Design the cover for the right-hand end of an air cylinder, 3,000 a year. It closes the outer air chamber at up to 8 bar, outdoors, and must also bring that chamber its air.

The datum is the cylinder's axis at the housing's end face. The bore is 92 mm, opening to 93.2 at its mouth, and the wall round it reaches a radius of 52 mm. Four M8 threads, 15 mm deep, lie on an 84 mm square. An air gallery of 5 mm diameter opens in the same face, 42.5 mm to the front and 30.5 mm below the axis. The housing's section has sides 49 mm from the axis, a top 50 mm wide at 60 mm, and a foot at 60 mm below that reaches 60 mm to the front. Its shoulders slope from 49.5 mm above the axis at the sides to 54.5 mm beside the top, and the foot's upper edge is 17 mm below the axis. The cover should follow it. At full stroke the piston's 61 mm boss comes 7 mm out past the face.

3,000 a year of a hollow, ribbed shape suits die casting, in A380, with the joint face and seal groove milled, the screw holes drilled and the outside powder coated.

The air needs no extra pipe. A cast channel, 4.6 mm wide and 9.5 mm deep, leads from the gallery's mouth into the hollow of the cap. One O-ring then seals both: its groove runs round the bore at a radius of 48.4 mm and swings out in a lobe round the gallery. The land between bore mouth and outer wall is only 5.4 mm wide, so the cord is 1.8 mm, in a groove 2.5 mm wide and 1.35 mm deep. That squeezes it by 25%.

At 8 bar the cap is pushed off with 0.8 × π × 48.4² = 5.9 kN, 1.5 kN a screw. The screws pass through a 13 mm flange, cored from behind to walls of mostly 3 to 4 mm so that it casts soundly. They thin to 1.9 mm round the screw holes, to 1.5 mm between the pockets at the top and, over the groove's depth, to 1.25 mm outside the seal and 1.0 mm where its lobe passes the screw hole next to the gallery. The tapered end stands 39 mm out, with ample room for the boss. Sides carry 1.5 degrees of draft or more.

CAD program (CadQuery, mm):

```python
"""Right cap."""

import cadquery as cq
from math import atan2, degrees, hypot, sqrt

DRAFT = 1.5
HALF_H = 60
HALF_W = 49
SHELL_R = 52
TOP_HALF, SHOULDER, CORNER_Z, LEDGE_Y, LEDGE_Z = 25, 54.5, 49.5, -60, -17
CYL_R = 46
CAP_SCREW, CAP_RIM, CAP_FLANGE, CAP_L, CAP_R, CAP_TIP_R = 42, 7, 13, 39, 51, 44
CAP_WALL, CAP_RIB, CAP_SEAL_R, CAP_GROOVE = 4, 3, 48.4, (2.5, 1.35)
GALLERY = (-42.5, -30.5)
SEAL_LOBE_R = 5
CHANNEL_W = 4.6
CHANNEL_DEEP = 9.5
GALLERY_R, GALLERY_TURN = hypot(*GALLERY), degrees(atan2(GALLERY[1], GALLERY[0]))
SHELL_SIDE = sqrt(SHELL_R**2 - HALF_W**2)  # where the round shell leaves the flat sides


def lathe(profile, rounding):
    """Revolves (along, radius) points about z and rounds the far edge."""
    body = cq.Workplane("XZ").polyline([(r, z) for z, r in profile]).close().revolve(360, (0, 0), (0, 1))
    return body.edges(">Z").fillet(rounding)


def drafted(outline, height, edge=0.0, angle=DRAFT):
    """The outline drawn up from z = 0, narrowing by its draft, with its far edge rounded."""
    body = cq.Workplane("XY").placeSketch(outline).extrude(height, taper=angle)
    return body.faces(">Z").edges().fillet(edge) if edge else body


def housing_outline():
    outline = (
        cq.Workplane("XY")
        .moveTo(LEDGE_Y, -HALF_H)
        .lineTo(HALF_W, -HALF_H)
        .lineTo(HALF_W, -SHELL_SIDE)
        .threePointArc((SHELL_R, 0), (HALF_W, SHELL_SIDE))
        .lineTo(HALF_W, CORNER_Z)
        .lineTo(TOP_HALF, SHOULDER)
        .lineTo(TOP_HALF, HALF_H)
        .lineTo(-TOP_HALF, HALF_H)
        .lineTo(-TOP_HALF, SHOULDER)
        .lineTo(-HALF_W, CORNER_Z)
        .lineTo(-HALF_W, SHELL_SIDE)
        .threePointArc((-SHELL_R, 0), (-sqrt(SHELL_R**2 - LEDGE_Z**2), LEDGE_Z))
        .lineTo(LEDGE_Y, LEDGE_Z)
        .close()
        .val()
    )
    return (
        cq.Sketch()
        .face(outline)
        .vertices()
        .filter(lambda v: abs(v.Y) > SHOULDER - 1)
        .fillet(2.2)
        .reset()
        .vertices()
        .filter(lambda v: abs(v.Y - CORNER_Z) < 0.01 or abs(v.Y - LEDGE_Z) < 0.01)
        .fillet(3)
        .reset()
        .vertices()
        .filter(lambda v: abs(hypot(v.X, v.Y) - SHELL_R) < 0.01 and abs(abs(v.X) - HALF_W) < 0.01)
        .fillet(10)
        .reset()
    )


def cap_flange_outline():
    shell_foot = sqrt(SHELL_R**2 - CORNER_Z**2)
    outline = (
        cq.Workplane("XY")
        .moveTo(HALF_W, -CORNER_Z)
        .lineTo(HALF_W, -SHELL_SIDE)
        .threePointArc((SHELL_R, 0), (HALF_W, SHELL_SIDE))
        .lineTo(HALF_W, CORNER_Z)
        .lineTo(TOP_HALF, SHOULDER)
        .lineTo(-TOP_HALF, SHOULDER)
        .lineTo(-HALF_W, CORNER_Z)
        .lineTo(-HALF_W, SHELL_SIDE)
        .threePointArc((-SHELL_R, 0), (-HALF_W, -SHELL_SIDE))
        .lineTo(-HALF_W, -CORNER_Z)
        .lineTo(-shell_foot, -CORNER_Z)
        .threePointArc((0, -SHELL_R), (shell_foot, -CORNER_Z))
        .close()
        .val()
    )
    return (
        cq.Sketch()
        .face(outline)
        .vertices()
        .filter(lambda v: hypot(v.X, v.Y) > SHELL_R + 1)
        .fillet(4)
        .reset()
        .vertices()
        .filter(lambda v: abs(hypot(v.X, v.Y) - SHELL_R) < 0.01)
        .fillet(10)
        .reset()
    )


def cap_seal_path(grow):
    """Round the bore, with a lobe on x that takes in the gallery's mouth."""
    bore, lobe, blend = CAP_SEAL_R + grow, SEAL_LOBE_R + grow, 8 - grow
    # centre of the blend between bore and lobe, then its two ends
    x = ((bore + blend) ** 2 + GALLERY_R**2 - (lobe + blend) ** 2) / (2 * GALLERY_R)
    y = sqrt((bore + blend) ** 2 - x**2)
    x1, y1 = x * bore / (bore + blend), y * bore / (bore + blend)
    x2, y2 = GALLERY_R + (x - GALLERY_R) * lobe / (lobe + blend), y * lobe / (lobe + blend)
    return (
        cq.Workplane("XY")
        .moveTo(x1, -y1)
        .threePointArc((-bore, 0), (x1, y1))
        .tangentArcPoint((x2, y2), relative=False)
        .threePointArc((GALLERY_R + lobe, 0), (x2, -y2))
        .tangentArcPoint((x1, -y1), relative=False)
        .close()
    )


def shallow_outline():
    """The pockets behind the rim: one round the ledge, clear of the gallery, and one at the top."""
    side, corner = HALF_W - CAP_RIB, 1.5
    wall = GALLERY[0] - SEAL_LOBE_R - CAP_RIB
    bend = GALLERY[1] - 9 + corner
    # two arcs in an S step the pocket's inner side round the gallery
    ledge = (
        cq.Workplane("XY")
        .moveTo(LEDGE_Y + CAP_RIB, LEDGE_Z - 6)
        .lineTo(LEDGE_Y + CAP_RIB, CAP_RIB - HALF_H)
        .lineTo(side, CAP_RIB - HALF_H)
        .lineTo(side, -SHELL_R)
        .lineTo(-HALF_W, -SHELL_R)
        .lineTo(-HALF_W, bend - corner * sqrt(3))
        .tangentArcPoint(((wall - HALF_W) / 2, bend - corner * sqrt(3) / 2), relative=False)
        .tangentArcPoint((wall, bend), relative=False)
        .lineTo(wall, LEDGE_Z - 6)
        .close()
        .val()
    )
    return (
        cq.Sketch()
        .face(ledge)
        .push([(0, SHOULDER + 0.7)])
        .rect(2 * (TOP_HALF - CAP_RIB), 4.4)
        .reset()
        .vertices()
        .filter(lambda v: not bend - 3 < v.Y < bend + 1)
        .fillet(corner)
        .reset()
    )


def end_cap_casting():
    """The right cap, lying along z."""
    side, ceiling = HALF_W - CAP_RIB, CAP_L - CAP_WALL
    half = [
        (side, CAP_RIB - CORNER_Z),
        (side, CORNER_Z - CAP_RIB),
        (TOP_HALF, SHOULDER - CAP_RIB),
        (12, SHOULDER - CAP_RIB),
        (12, 0),
    ]
    pockets = (
        cq.Sketch()
        .face(cq.Wire.makePolygon([cq.Vector(y, z) for y, z in half + [(-y, z) for y, z in half[::-1]]], close=True))
        .circle(CAP_SEAL_R + 2.5, mode="s")
        .rarray(2 * CAP_SCREW, 2 * CAP_SCREW, 2, 2)
        .circle(6.1, mode="s")
        .reset()
        .push([GALLERY])
        .circle(SEAL_LOBE_R + 6, mode="s")
        .reset()
        .clean()
        .vertices()
        .fillet(1.1)
        .reset()
    )
    dome = lathe([(CAP_FLANGE - 1, 0), (CAP_FLANGE - 1, CAP_R - 0.5), (CAP_L, CAP_TIP_R), (CAP_L, 0)], 4)
    bore = lathe([(0, 0), (0, CYL_R - 0.3), (CAP_FLANGE, CYL_R - 0.7), (ceiling, CAP_TIP_R - 3), (ceiling, 0)], 2)
    # leads the gallery's air to the end chamber
    channel = (
        drafted(cq.Sketch().rect(10 + CHANNEL_W, CHANNEL_W).vertices().fillet(2).reset(), CHANNEL_DEEP, 1, 3)
        .translate((GALLERY_R - 5, 0, 0))
        .rotate((0, 0, 0), (0, 0, 1), GALLERY_TURN)
    )
    return (
        drafted(housing_outline(), CAP_RIM)
        .union(drafted(cap_flange_outline(), CAP_FLANGE, 0.6))
        .union(dome)
        .cut(bore)
        .cut(drafted(pockets, CAP_FLANGE - CAP_WALL, angle=2))
        .cut(drafted(shallow_outline(), CAP_RIM - CAP_RIB, 0.8, 4))
        .cut(channel)
    )


groove = (
    cap_seal_path(CAP_GROOVE[0] / 2)
    .extrude(CAP_GROOVE[1])
    .cut(cap_seal_path(-CAP_GROOVE[0] / 2).extrude(CAP_GROOVE[1]))
    .rotate((0, 0, 0), (0, 0, 1), GALLERY_TURN)
)
screws = cq.Workplane("XY").rarray(2 * CAP_SCREW, 2 * CAP_SCREW, 2, 2).circle(4.25).extrude(CAP_FLANGE)

result = end_cap_casting().cut(groove).cut(screws)
```
